Where the shaft of a vacuum valve passes through the flange wall, it needs a bearing just inside its seals.

Distances are from the flange's centre, along the shaft.
- Housing bore: 19 mm, from the gas passage at 76.5 to a step at 86.5. There it opens to 21.5 mm for the seals.
- The first O-ring, of 5 mm cord, needs a flat wall at 88.5 to rest against.
- Shaft: hard stainless, 13.9 mm. It turns a quarter turn and back, slowly, many times a day.
- Greatest load: 900 N from the shut valve and about 920 N from the drive, at right angles; 1.3 kN together.
- Nothing may stand into the gas passage. High vacuum on this side: no zinc, no lead.
- 300 a year.

Phosphor bronze runs well on hard stainless and contains neither zinc nor lead as an alloying metal, so it may sit in the vacuum. The bush is turned from bar.

It fills the 12 mm between gas passage and seal. The load of 1.3 kN over 14 × 12 mm gives under 8 MPa, light for slow quarter turns.

The body measures 19.04 mm and is pressed into the 19 mm bore, with a tapered lead of 1 mm. A collar 2 mm thick stops it on the step at 86.5, which puts its inner end flush at 76.5. The collar's outer face is the flat wall for the O-ring. At 21 mm it stays 0.25 mm clear of the seal bore all round.

The 14 mm bore gives 0.1 mm play on the shaft; pressing takes up a little of it.

CAD program (OpenSCAD, mm):

```openscad
// Shaft bush. z = 0 is its inner end, 76.5 from the flange's centre; z points outward, to the seals.

$fn = 96;

SHAFT_D = 14;
GLAND_D = 21.5;
BUSH_D = 19;
BUSH_L = 12;
BUSH_COLLAR = 2;
PRESS = 0.04;  // interference in the housing bore, on the diameter

r = (BUSH_D + PRESS) / 2;
bore = SHAFT_D / 2;
collar = GLAND_D / 2 - 0.25;
seat = BUSH_L - BUSH_COLLAR;

module turned(points) {
    rotate_extrude()
        polygon(points);
}

turned([
    [bore, 0],
    [r - 0.3, 0],
    [r, 1],
    [r, seat],
    [collar, seat],
    [collar, BUSH_L],
    [bore, BUSH_L]
]);
```
